This piece closes the rear of a small chain-oil tank on a harvester head. When the head tips over to work, it becomes the tank's top. The tank has no pressure, but it must not leak in either position.

Seen from behind, take x from the tank's middle and z from the top of its floor. The tank's shell is 250 mm wide outside and 190 high. Its floor is 260 wide and 4 thick. A shelf that carries the crane's hoses rests on the lid's upper edge, with its underside at z 196.

A filler neck, 38 mm outside and 25 inside, stands at x 85, z 155. An oil pump sits at x 60, z 25, with a 10 mm suction pipe and two M6 screws 28 mm either side. Its flange is 6 mm thick and seals against the lid round the pipe's hole, and its screws are 12 mm long. We build 300 heads a year.

The pump's screws decide the thickness. Through holes would leak oil, so the M6 threads are blind, 8 mm deep with a core hole to 10 mm. In 15 mm plate that leaves 5 mm of steel behind them. The same thickness gives the hose shelf a solid edge to stand on and be welded to.

I cut it from S355 by laser, as it has to be weldable to tank, neck and shelf. It measures 270 × 206 mm. That is 10 mm past the shell on each side and 6 mm past its top and its floor, so a fillet weld can run all the way round from outside. The top edge lies at z 196 and meets the shelf.

The 25 mm filler hole matches the neck's bore. The pump's hole is 16 mm, 3 mm clear of the suction pipe all round.

CAD program (CadQuery, mm):

```python
"""Tank lid. The tank's back, and its top while the head lies.

Drawn flat: x is the brief's x, y is the brief's z plus 300, and the outer face lies at z = 15.
"""

import cadquery as cq

TANK = (250, 110, 190)
TANK_Z = 300
FILLER_AT, PUMP_AT, PUMP_BOLTS = (85, 455), (60, 325), 28  # on the tank's lid, seen from behind
PITCH = {6: 1}

TANK_LID_T = 15
TANK_TOP = TANK_Z + TANK[2]
PUMP_SCREWS = [(PUMP_AT[0] + way * PUMP_BOLTS, PUMP_AT[1]) for way in (-1, 1)]

lid = (
    cq.Workplane("XY", origin=(0, TANK_Z - 10, 0))
    .box(TANK[0] + 20, TANK_TOP + 6 - (TANK_Z - 10), TANK_LID_T, centered=(True, False, False))
    .edges("|Z")
    .fillet(8)
    .faces(">Z")
    .workplane(origin=(0, 0, 0))
    .pushPoints([FILLER_AT])
    .hole(25)
    .pushPoints([PUMP_AT])
    .hole(16)
    # Blind threads; the core hole goes two pitches on.
    .pushPoints(PUMP_SCREWS)
    .cboreHole(6 - PITCH[6], 6, 8, depth=8 + 2 * PITCH[6])
)

result = lid
```
